A drone's flight controller senses motion, so it must be kept from the rotors' vibration, 92 Hz in hover. This tray carries it on soft mounts.
- Datum: centre of the board, 74 × 52 mm.
- Board stands on four M3 studs at (±33, ±22).
- Four hollow silicone balls below, at (±20, ±17), each 0.6 N/mm; their necks snap into 7 mm holes in a 2 mm plate.
- Board, cover and fixings weigh 41 g.
- Aim for a natural frequency near 30 Hz.
- Keep within the board's outline, as radios stand close by.
- Dry inside the body, 0 to 40 C; 150 a year.

Here weight is useful. Four balls give 2.4 N/mm, and 80 g on them swings at √(2,400 / 0.08) / 2π = 28 Hz. At 92 Hz about a tenth of the shaking then gets through. The board and its fixings give only 41 g, so the tray must add the other 39.

Stainless steel does that at the 2 mm thickness the balls need. The same plate in aluminium would weigh 13 g and raise the frequency to about 33 Hz.

The outline matches the board, 74 × 52 mm with R3 corners. A 60 × 20 mm window in the middle trims the mass to 39 g and leaves metal out at the edges, where it resists rocking best. It also leaves 3.5 mm beside each ball's hole.

The blank is cut by laser, and the four stud holes are tapped M3.

The part in OpenSCAD (millimetres):

```openscad
// Controller tray. Of steel: with the board and its cover it weighs 80 g, which the dampers carry at about 30 Hz.

$fn = 96;

FC_BOARD = [74, 52];
FC_HOLES = [for (i = [1, -1], j = [1, -1]) [i * 33, j * 22]];
FC_TRAY_T = 2;
FC_TRAY_BAR = 14;
DAMPERS = [for (i = [1, -1], j = [1, -1]) [i * 20, j * 17]];
DAMPER_HOLE = 7;

length = FC_BOARD[0];
width = FC_BOARD[1];

module rounded_rectangle(x, y, r) {
    offset(r = r)
        square([x - 2 * r, y - 2 * r], center = true);
}

module holes(points, d) {
    for (p = points)
        translate(p)
            circle(d = d);
}

module tray() {
    linear_extrude(height = FC_TRAY_T)
        difference() {
            rounded_rectangle(length, width, 3);
            rounded_rectangle(length - FC_TRAY_BAR, width - 2 * FC_TRAY_BAR - 4, 4);
            holes(DAMPERS, DAMPER_HOLE);
            holes(FC_HOLES, 3);
        }
}

tray();
```
